A 170 kg tracked mower travelling at 4 km/h needs a front bar that meets stems and posts first. The bar also lies between the frame and the bracket of a dozer actuator. Datum: the middle of the frame's flat front face, x forward, y sideways, z up.

- Frame bolts: M10 at y ±201 and ±244, z 0.
- Actuator bracket: clamped to the bar's front, which must be flat and lie at x 20. Two M8 screws at y 0, z ±9 pass through into the frame. The actuator pulls or pushes with up to 4,000 N.
- The bolts are tightened fully, so the bar must not crush.
- Total width at most 910 mm, with no open end that hooks branches.
- Rain and mud; 400 a year.

The bar has to be flat in the middle, 20 mm deep and smooth at the ends. Rectangular S235 tube, 40 x 20 x 2 mm, gives the depth directly, and its 40 mm face seats the bracket.

Both ends are bent back through 90° on a 50 mm centreline radius, about the tube's thin side. The bar is 860 mm wide, and its ends point rearward at x -53, where they cannot hook a branch on the way forward. The tube is still open there and could catch one when the mower backs up, so a soft push-on cap for 40 x 20 tube must close each end.

Thin walls would fold under a tight bolt. The front wall therefore has plain 11 and 9 mm holes, while the back wall is opened to 20 and 14 mm. Sleeves 18 mm long go in from behind, rest on the inside of the front wall and end flush with the back, so the clamping force bypasses the hollow section.

A knock at full speed carries 170 x 1.11² / 2 = 105 J. How far the bar dents is to be tested.

The part in FreeCAD (millimetres):

```python
"""Bumper."""

import math
import FreeCAD as App
import Part
from FreeCAD import Vector

RIGHT, LEFT = -1, 1
SIDES = (RIGHT, LEFT)
CLEAR = {3: 3.4, 4: 4.5, 5: 5.5, 6: 6.6, 8: 9, 10: 11, 12: 13.5}  # ISO 273 medium
RAIL_FRONT = 410
BUMPER_H = 40
BUMPER_T = 20
BUMPER_WALL = 2
BUMPER_HALF = 430
BUMPER_R = 50
BUMPER_END = 357
BUMPER_BOLT_Y, CLEVIS_BOLT_PITCH = (-244, -201, 201, 244), 18
SLEEVE_HOLE = {CLEAR[8]: 14, CLEAR[10]: 20}  # by the bolt's hole


def rounded_rectangle(x, y, width, height, r):
    """Wire across the x axis, centred on (x, y, 0), with its corners rounded."""
    a, b = width / 2, height / 2
    k = r * (1 - math.sqrt(0.5))

    def at(dy, dz):
        return Vector(x, y + dy, dz)

    return Part.Wire([
        Part.LineSegment(at(r - a, -b), at(a - r, -b)).toShape(),
        Part.Arc(at(a - r, -b), at(a - k, k - b), at(a, r - b)).toShape(),
        Part.LineSegment(at(a, r - b), at(a, b - r)).toShape(),
        Part.Arc(at(a, b - r), at(a - k, b - k), at(a - r, b)).toShape(),
        Part.LineSegment(at(a - r, b), at(r - a, b)).toShape(),
        Part.Arc(at(r - a, b), at(k - a, b - k), at(-a, b - r)).toShape(),
        Part.LineSegment(at(-a, b - r), at(-a, r - b)).toShape(),
        Part.Arc(at(-a, r - b), at(k - a, k - b), at(r - a, -b)).toShape(),
    ])


def bumper_path():
    """Middle line of the tube, from the right end to the left one."""
    end, front = BUMPER_END - RAIL_FRONT, BUMPER_T / 2
    side = BUMPER_HALF - BUMPER_T / 2
    r = BUMPER_R
    k = r * (1 - math.sqrt(0.5))
    return Part.Wire([
        Part.LineSegment(Vector(end, -side, 0), Vector(front - r, -side, 0)).toShape(),
        Part.Arc(Vector(front - r, -side, 0), Vector(front - k, k - side, 0), Vector(front, r - side, 0)).toShape(),
        Part.LineSegment(Vector(front, r - side, 0), Vector(front, side - r, 0)).toShape(),
        Part.Arc(Vector(front, side - r, 0), Vector(front - k, side - k, 0), Vector(front - r, side, 0)).toShape(),
        Part.LineSegment(Vector(front - r, side, 0), Vector(end, side, 0)).toShape(),
    ])


BUMPER_HOLES = [(y, 0, CLEAR[10]) for y in BUMPER_BOLT_Y] + [(0, s * CLEVIS_BOLT_PITCH / 2, CLEAR[8]) for s in SIDES]


def make_bumper():
    """Rectangular tube with swept-back ends; the origin is the middle of its back."""
    path = bumper_path()
    x, y = BUMPER_END - RAIL_FRONT, BUMPER_T / 2 - BUMPER_HALF
    outside = rounded_rectangle(x, y, BUMPER_T, BUMPER_H, 2 * BUMPER_WALL)
    inside = rounded_rectangle(x, y, BUMPER_T - 2 * BUMPER_WALL, BUMPER_H - 2 * BUMPER_WALL, BUMPER_WALL)
    bumper = path.makePipeShell([outside], True, False).cut(path.makePipeShell([inside], True, False))
    bumper = bumper.removeSplitter()
    for y, z, d in BUMPER_HOLES:
        bumper = bumper.cut(Part.makeCylinder(d / 2, BUMPER_T, Vector(0, y, z), Vector(1, 0, 0)))
        # the sleeves go in from behind
        bumper = bumper.cut(Part.makeCylinder(SLEEVE_HOLE[d] / 2, BUMPER_WALL, Vector(0, y, z), Vector(1, 0, 0)))
    return bumper.removeSplitter()


result = make_bumper()
Part.show(result)
```
